Road spray and grit hit the front of a belt tensioner's pulley, where the bearing's rubber seal is exposed. A shield has to keep them off. Datum: the bearing's axis and front face.

- The bearing's inner ring, 17 bore and 24.4 outside, stands still. Its outer ring turns with the pulley at 6,000 rpm.
- The pulley's hub stands 1.5 mm forward of the bearing, from radius 18.5 to 23, and must not be touched.
- An M10 flange bolt, flange 22.3 across, tightened to 45 N m, clamps the inner ring. The shield may be clamped with it, but must not settle and loosen the bolt.
- Everything else on the turning pulley that reaches so far forward lies outside radius 24.8.
- Salt water, -40 to 120 °C.
- 200,000 a year, at the lowest cost.

The bolt already clamps a part that stands still, so the shield goes under its flange and needs no fixing of its own. Plastic would creep there and let the bolt loosen. Steel strip doesn't: DC01, 0.8 mm thick, blanked, dished, pierced and then zinc plated against salt.

The middle is flat and rests on the inner ring alone. The hole is 10.5 mm, clear of the bolt. Outside the ring the sheet slopes forward by 2.3 mm and passes the turning hub with 0.8 mm to spare.

The rim ends at radius 22.5, almost level with the hub's outside. Spray has to turn inward through that narrow gap before it meets the seal. Bend radii of 2.5 mm inside are easy on the sheet, and one thickness throughout lets a press make it in a few strokes.

CAD program (CadQuery, mm):

```python
"""Dust shield. The bearing's axis is the z axis, its front face is z = 0, and forward is -z."""

import cadquery as cq
from math import atan2, tan

INNER_RING_D = 24.4
SHIELD_R, SHIELD_THICK, SHIELD_DISH, SHIELD_HOLE = 22.5, 0.8, 2.3, 10.5


def turned(points):
    """Solid of revolution about an upright axis, from (radius, height) or (radius, height, corner radius)."""
    outline = [p[:2] for p in points]
    section = cq.Sketch().polygon(outline + outline[:1])
    for r, z, corner in (p for p in points if len(p) == 3):
        section = section.reset().vertices(cq.selectors.NearestToPointSelector((r, z, 0))).fillet(corner)
    return cq.Workplane("YZ").placeSketch(section.reset()).revolve(360, (0, 0, 0), (0, 1, 0))


def shield_faces(start, end):
    """The shield's two faces from radius to radius: toward the bearing, and toward the bolt."""
    flat, ramp, bend = INNER_RING_D / 2 + 0.6, 4.5, 2.5
    slide, back = SHIELD_THICK * tan(atan2(SHIELD_DISH, ramp) / 2), -SHIELD_DISH - SHIELD_THICK
    return ([(start, 0), (flat, 0, bend + SHIELD_THICK), (flat + ramp, -SHIELD_DISH, bend), (end, -SHIELD_DISH)],
            [(start, -SHIELD_THICK), (flat - slide, -SHIELD_THICK, bend), (flat + ramp - slide, back, bend + SHIELD_THICK), (end, back)])


inner, outer = shield_faces(SHIELD_HOLE / 2, SHIELD_R)

result = turned(inner + outer[::-1])
```
